We need a fitting that holds the top of a landing leg under a drone's frame, four to an aircraft and 12,000 a year.

Take the frame's flat underside as datum, with the leg's axis as centre. The leg is a 28 mm tube, square to that face. It is secured by an M6 cross bolt, 22 mm below the face, running fore and aft. The frame offers four M5 threads at ±18 mm across and ±17 mm fore and aft, at least 8 mm deep.

In the worst landing the whole aircraft comes down on one leg end: 148 kg, or 1.45 kN, pushing up the tube. A foot may stand 174 mm aft of the fitting, which bends it fore and aft with about 250 N m. In flight the leg only hangs. Mechanics change bent legs in the field, so the tube must come out with hand tools. Expect mud, washing and farm chemicals.

The push goes from the tube's end straight into the flange, so the cross bolt only keeps the leg from dropping out. The bending is harder: over 41 mm, 250 N m pulls two M5 screws with 3 kN each, so the flange needs a test. At 12,000 a year a die casting in A380 pays. I bore it afterwards to 28.3 mm, so that a coated tube slides in and out by hand.

The flange is 50 x 48 mm and 6 mm thick. Below it the boss reaches 40 mm down the tube to hold it straight. The boss is 36 mm across at the bolt, which leaves walls of about 3.9 mm.

A square boss would cover the screw places. Its corners are therefore rounded to 15.5 mm, which leaves about 1 mm beside each M5 head. The bore is cored in the die, so little is left to cut, and the cross hole is drilled in a jig.

CAD program (CadQuery, mm):

```python
"""Leg socket."""

import math
import cadquery as cq

CLEAR = {3: 3.4, 4: 4.5, 5: 5.5, 6: 6.6, 8: 8.5}
LEAD_IN = 0.5
DIE_DRAFT = 1.5
BEAM_H = 72
TOP = BEAM_H / 2
LEG_D = 28
LEG_SOCKET_H = 46
LEG_BOLT_Z = -58
SOCKET_FLANGE = 6
LEG_SCREWS = [(x, y) for x in (-18, 18) for y in (-17, 17)]


def panel(x, y, r):
    """A rectangle with its corners rounded to r."""
    return cq.Sketch().rect(x, y).vertices().fillet(r)


def lean(run, angle=DIE_DRAFT):
    return run * math.tan(math.radians(angle))


def socket_casting(flange, top, half, corner, bolt_z, mouth):
    """A flange with a boss under it, as it leaves the die: the boss is half wide at its cross bolt."""
    under = top - SOCKET_FLANGE
    parting = top - SOCKET_FLANGE / 2
    plate = (
        cq.Workplane("XY", origin=(0, 0, parting))
        .placeSketch(panel(2 * flange[0], 2 * flange[1], 6))
        .extrude(SOCKET_FLANGE / 2, taper=DIE_DRAFT)
        .mirror("XY", (0, 0, parting), union=True)
    )
    # the boss is rooted at the parting plane, inside the flange
    root = half + lean(parting - bolt_z - 2, 0.5)
    boss = (
        cq.Workplane(cq.Plane(origin=(0, 0, parting), xDir=(1, 0, 0), normal=(0, 0, -1)))
        .placeSketch(panel(2 * root, 2 * root, corner + lean(parting - under, 0.5)))
        .extrude(parting - mouth, taper=0.5)
    )
    return (
        plate.union(boss)
        .edges(cq.selectors.BoxSelector((-20, -20, under - 0.1), (20, 20, under + 0.1)))
        .fillet(0.8)
    )


def leg_socket_casting():
    return socket_casting((25, 24), 0, 18, 15.5, LEG_BOLT_Z + TOP, -LEG_SOCKET_H)


# bore for the leg, with its lead-in at the mouth
bore_r = (LEG_D + 0.3) / 2
bore = (
    cq.Workplane("XZ")
    .polyline([
        (0, -LEG_SOCKET_H),
        (bore_r + LEAD_IN, -LEG_SOCKET_H),
        (bore_r, -LEG_SOCKET_H + LEAD_IN),
        (bore_r, -SOCKET_FLANGE),
        (0, -SOCKET_FLANGE),
    ])
    .close()
    .revolve(360, (0, 0), (0, 1))
)
screws = cq.Workplane("XY").pushPoints(LEG_SCREWS).circle(CLEAR[5] / 2).extrude(-SOCKET_FLANGE)
cross_bolt = (
    cq.Workplane("XZ", origin=(0, 0, LEG_BOLT_Z + TOP))
    .circle(CLEAR[6] / 2)
    .extrude(19, both=True)
)

result = leg_socket_casting().cut(bore).cut(screws).cut(cross_bolt)
```
